One frame per dry scroll vacuum pump, 3,000 a year. It holds vacuum and carries shaft and motor. Stations run in mm from the scroll joint toward the motor, angles from horizontal, anticlockwise as seen from the motor.

- 0: fixed scroll; O-ring radius 120; on radius 129, six M6 from 15° and 6 mm dowels at 45° and 165°. The orbiting scroll sweeps radius 113.
- 78–94 and 102–118: 30×62×16 bearings; 1.7 kN pulls the shaft forward.
- 150: bellows, 128 inside, 164 outside, running forward round the bearings; O-ring radius 61.5; on radius 52, six M4 from 0° and 4 mm pins at 30° and 150°.
- 180: IEC 80 B5 motor, 11 kg, bolts at 45°.
- Top: M27×1.5 inlet at 50, 128 up; M8 lifting post at 100, 126 up.
- Bottom: M6 isolators at 15, 60 either side, 138 down; sideways M8 shipping locks at 11, faces 99 out, 130 down.

Expect 65 °C, 3 g jolts.

Vacuum, two bearings, a motor and a lifting point all meet here, so I make one body. A billet that takes in the ears and feet, 310 mm across and 180 long, would weigh 37 kg, so it is gravity die cast in A356, stress relieved and machined. Castings can be porous, so each is helium tested.

The wall is a cone, 10 mm thick at the joint and about 8 at the floor. It starts at 116 mm radius, 3 more than the scroll sweeps, and narrows where only the bellows needs room. From the 8 mm floor a hub reaches 71 mm forward inside the bellows to hold the bearings. A land of 56 mm bore between their seats takes the thrust.

The seats are bored 0.055 mm under 62. At 65 °C aluminium outgrows steel by 62 × 11e-6 × 45 = 0.03 mm, so they still grip.

The bellows' screw holes lie inside its O-ring, on the air side.

The part in FreeCAD (millimetres):

```python
"""Frame. Here z is the station, from the scroll joint toward the motor, and y is up.

AXIS_Z, JOINT_Y and the places of tray, mounts and locks are those in the whole pump, where z is up and y runs forward along the shaft.
"""

import math
import FreeCAD as App
import Part
from FreeCAD import Vector

AXIS_Z, JOINT_Y = 170, 300
INLET_S = 50
EYE_S = 100
ROOM_R = 116
RIM_R = 126
RIM_T = 14
EAR_R = 129
EAR_D = 16
SCREW_ANGLES = range(15, 360, 60)
DOWEL_ANGLES = (45, 165)
DOWEL_TIGHT = 5.97
CAST_DRAFT = 2
STOCK = 2
INLET_PAD = 128
INLET_M = 27
INLET_L = 12
INLET_BORE = 22
EYE_PAD = 126
FINE = 1.5
GLAND_W, GLAND_H, NECK_W, NECK_H = 4, 2.3, 2.7, 1.55  # rooms for O-rings of 3 and 2 mm cord
M8_HOLE = (8, 17, 6.8, 21)
M10_HOLE = (10, 18, 8.5, 23)
MAIN_RING_R = 120
REAR_RING_R = 61.5
HUB_S, FLOOR_S, END_S, MOTOR_S = 79, 150, 158, 180
MAIN_BEARING = (30, 62, 16, 9.9, 12)
LAND_S = (94, 102)
TAIL_S = LAND_S[1] + MAIN_BEARING[2]
SPIGOT_D = 130
MOTOR_BOLTS = 82.5
MAIN_SEAT = (MAIN_BEARING[1] - 0.055) / 2
REAR_BOLTS = 52
TIMING_ANGLES = (30, 150)
TIMING_FREE = 4.06
TRAY_Z = 10
TRAY_T = 3
TRAY_X = 110.5
CRADLE_T = 4
MOUNT_X, MOUNT_Y, MOUNT_H = 60, (30, 285), 19  # isolators, 1 lower under the weight
MOUNT_TOP = TRAY_Z + TRAY_T + MOUNT_H
LOCK_Y = 289
LOCK_Z = 40
LOCK_HEAD = 6.5
LOCK_GAP = 2
LOCK_NUT = CRADLE_T + 6.8
LOCK_SLOT = 16
LEG_X = TRAY_X - TRAY_T - LOCK_GAP - LOCK_HEAD


def polar(r, angle):
    return r * math.cos(math.radians(angle)), r * math.sin(math.radians(angle))


def circle_of(r, count, start=0):
    return [polar(r, start + 360 * k / count) for k in range(count)]


SCROLL_SCREWS, DOWELS = ([polar(EAR_R, a) for a in angles] for angles in (SCREW_ANGLES, DOWEL_ANGLES))
REAR_SCREWS = circle_of(REAR_BOLTS, 6)
MOTOR_SCREWS = circle_of(MOTOR_BOLTS, 4, 45)
REAR_PINS = [polar(REAR_BOLTS, a) for a in TIMING_ANGLES]
MOUNTS = [(x, y) for y in MOUNT_Y for x in (-MOUNT_X, MOUNT_X)]


def outline(*points):
    """A closed wire through points; a pair of points is an arc through the first to the second."""
    edges = []
    here = Vector(*points[0])
    for step in (*points[1:], points[0]):
        if isinstance(step[0], (tuple, Vector)):
            middle, end = Vector(*step[0]), Vector(*step[1])
            edges.append(Part.Arc(here, middle, end).toShape())
        else:
            end = Vector(*step)
            edges.append(Part.LineSegment(here, end).toShape())
        here = end
    return Part.Wire(edges)


def turned(*points):
    """An outline of (radius, z), revolved."""
    corners = [Vector(r, 0, z) for r, z in (*points, points[0])]
    return Part.Face(Part.makePolygon(corners)).revolve(Vector(0, 0, 0), Vector(0, 0, 1), 360)


def drafted(profile, z0, z1, start=0):
    """A solid up to z1, narrowing by CAST_DRAFT from z0 on; profile gives its wire for an inset. It begins start above z0."""
    wires = []
    for z in (z0 + start, z1):
        wire = profile((z - z0) * math.tan(math.radians(CAST_DRAFT)))
        wires.append(wire.translated(Vector(0, 0, z)))
    return Part.makeLoft(wires, True, True)


def pegs(d, z0, z1, places=((0, 0),)):
    """Round holes, d across."""
    return [Part.makeCylinder(d / 2, z1 - z0, Vector(x, y, z0)) for x, y in places]


def ring(r0, r1, z0, z1):
    return turned((r0, z0), (r1, z0), (r1, z1), (r0, z1))


def oblong(x0, x1, y0, y1):
    return outline((x0, y0), (x1, y0), (x1, y1), (x0, y1))


def block(x0, x1, y0, y1, z0, z1):
    return Part.makeBox(abs(x1 - x0), y1 - y0, z1 - z0, Vector(min(x0, x1), y0, z0))


def tapped(d, deep, core, drilled):
    """A blind tapped hole, down from z = 0."""
    return turned((0, 0), (d / 2, 0), (d / 2, -deep), (core / 2, -deep), (core / 2, -drilled), (0, -drilled - 0.3 * core))


def gland(r, z0):
    return ring(r - GLAND_W / 2, r + GLAND_W / 2, z0, z0 + GLAND_H)


def facing(point, way):
    return App.Placement(Vector(*point), App.Rotation(Vector(0, 0, 1), Vector(*way)))


def ear_profile(inset):
    r = EAR_D / 2 - inset
    x, y = polar(r, 70)
    dx, dy = polar(inset, 70)
    return outline((ROOM_R - dx, dy - 13), (EAR_R + x, -y), ((EAR_R + r, 0), (EAR_R + x, y)), (ROOM_R - dx, 13 - dy))


def ears(z0, z1):
    ear = drafted(ear_profile, z0, z1)
    return [ear.rotated(Vector(0, 0, 0), Vector(0, 0, 1), angle) for angle in (*SCREW_ANGLES, *DOWEL_ANGLES)]


def motor_pad_profile(inset):
    """Rounded at the outer end; the inner end is inside the casting."""
    half, r = 11 - inset, 10 - inset
    end = MOTOR_BOLTS + half
    m = r * (1 - math.sqrt(0.5))
    return outline((50, -half), (end - r, -half), ((end - m, m - half), (end, r - half)),
                   (end, half - r), ((end - m, half - m), (end - r, half)), (50, half))


def inward(a, b, inset):
    """The step of length inset to the left of the way from a to b."""
    way = (b - a).normalize()
    return Vector(-way.y, way.x, 0) * inset


def leg_profile(inset):
    """Its inner corner gets a radius equal to the inset."""
    foot = MOUNT_TOP - AXIS_Z
    end, corner, top = Vector(LEG_X + STOCK, foot + 25, 0), Vector(73, foot + 28, 0), Vector(68, -92, 0)
    a, b = inward(end, corner, inset), inward(corner, top, inset)
    middle = (a + b).normalize() * inset
    return outline((48 + inset, foot - STOCK), (end.x + a.x, foot - STOCK), end + a, corner + a,
                   (corner + middle, corner + b), top + b, (48 + inset, top.y + b.y))


def frame_casting():
    body = turned((0, -STOCK), (RIM_R, -STOCK), (RIM_R - 0.5, RIM_T), (91, END_S), (74, END_S), (73, MOTOR_S + STOCK), (0, MOTOR_S + STOCK))
    motor_pad = drafted(motor_pad_profile, END_S - 14, MOTOR_S + STOCK)
    motor_pads = [motor_pad.rotated(Vector(0, 0, 0), Vector(0, 0, 1), angle) for angle in (45, 135, 225, 315)]
    inlet_pad = drafted(lambda i: oblong(-23 + i, 23 - i, 90 + i, INLET_PAD + 4 - i), -STOCK, INLET_S + 22)
    eye_pad = drafted(lambda i: oblong(-10 + i, 10 - i, 80 + i, EYE_PAD + 3 - i), INLET_S + 22, EYE_S + 12)
    leg = drafted(leg_profile, -STOCK, 29, STOCK / 2)
    legs = [leg, leg.mirror(Vector(0, 0, 0), Vector(1, 0, 0))]
    casting = body.fuse([*ears(-STOCK, 22), *motor_pads, inlet_pad, eye_pad, *legs]).removeSplitter()
    room = turned((0, -STOCK), (ROOM_R, -STOCK), (ROOM_R - 0.5, RIM_T + 2), (86, FLOOR_S - 4), (84, FLOOR_S - STOCK), (42.5, FLOOR_S - STOCK), (40.5, FLOOR_S - 4), (38.5, HUB_S - STOCK), (0, HUB_S - STOCK))
    return casting.cut(room)


FRAME_FLOOR = [(40.5, FLOOR_S - 4), (86, FLOOR_S - 4), (84, FLOOR_S), (42, FLOOR_S)]
FRAME_BORE = [(31.5, HUB_S), (MAIN_SEAT, HUB_S + 1), (MAIN_SEAT, LAND_S[0]), (28, LAND_S[0]), (28, LAND_S[1]), (MAIN_SEAT, LAND_S[1]), (MAIN_SEAT, TAIL_S),
              (32.5, TAIL_S + 2), (32.5, END_S), (SPIGOT_D / 2, END_S), (SPIGOT_D / 2, MOTOR_S)]
FRAME_TAPS = [  # places, the way out of the metal, thread, its depth, core, drilled depth
    ([(*p, 0) for p in SCROLL_SCREWS], (0, 0, -1), 6, 14, 5, 18),
    ([(*p, MOTOR_S) for p in MOTOR_SCREWS], (0, 0, 1), *M10_HOLE),
    ([(0, EYE_PAD, EYE_S)], (0, 1, 0), *M8_HOLE),
    ([(x, MOUNT_TOP - AXIS_Z, JOINT_Y - y) for x, y in MOUNTS[2:]], (0, -1, 0), 6, 12, 5, 16),
    *[([(side * LEG_X, LOCK_Z - AXIS_Z, JOINT_Y - LOCK_Y)], (side, 0, 0), 8, LOCK_NUT + 3, 6.8, LOCK_NUT + 6) for side in (-1, 1)]]

frame = frame_casting()
frame = frame.common(Part.makeCylinder(200, MOTOR_S))
frame = frame.cut([turned(*FRAME_FLOOR), *pegs(90, 0, HUB_S), turned((0, HUB_S), *FRAME_BORE, (0, MOTOR_S)), gland(MAIN_RING_R, 0), gland(REAR_RING_R, FLOOR_S)])
for pad, s0, s1 in ((INLET_PAD, 0, INLET_S + 22), (EYE_PAD, INLET_S + 22, END_S)):
    frame = frame.cut(block(-24, 24, pad, 150, s0, s1))
frame = frame.cut(block(-110, 110, -150, MOUNT_TOP - AXIS_Z, 0, 30))
for side in (-1, 1):
    frame = frame.cut(block(side * LEG_X, side * 110, -150, -108, 0, 30))
    frame = frame.cut(block(side * (LEG_X - LOCK_NUT), side * (LEG_X - LOCK_NUT - LOCK_SLOT), -150, LOCK_Z + LOCK_SLOT / 2 - AXIS_Z, 0, 30))
for places, way, *sizes in FRAME_TAPS:
    frame = frame.cut([tapped(*sizes).transformed(facing(p, way).toMatrix()) for p in places])
frame = frame.cut(pegs(DOWEL_TIGHT, 0, 10, DOWELS) + pegs(4.5, FLOOR_S, END_S, REAR_SCREWS) + pegs(TIMING_FREE, FLOOR_S, END_S, REAR_PINS))
for d, deep in ((INLET_BORE, 35), (INLET_M - FINE, INLET_L + 5), (INLET_M, INLET_L + 2), (INLET_M + 2 * NECK_W, NECK_H)):
    frame = frame.cut(Part.makeCylinder(d / 2, deep, Vector(0, INLET_PAD, INLET_S), Vector(0, -1, 0)))

result = frame.removeSplitter()
Part.show(result)
```
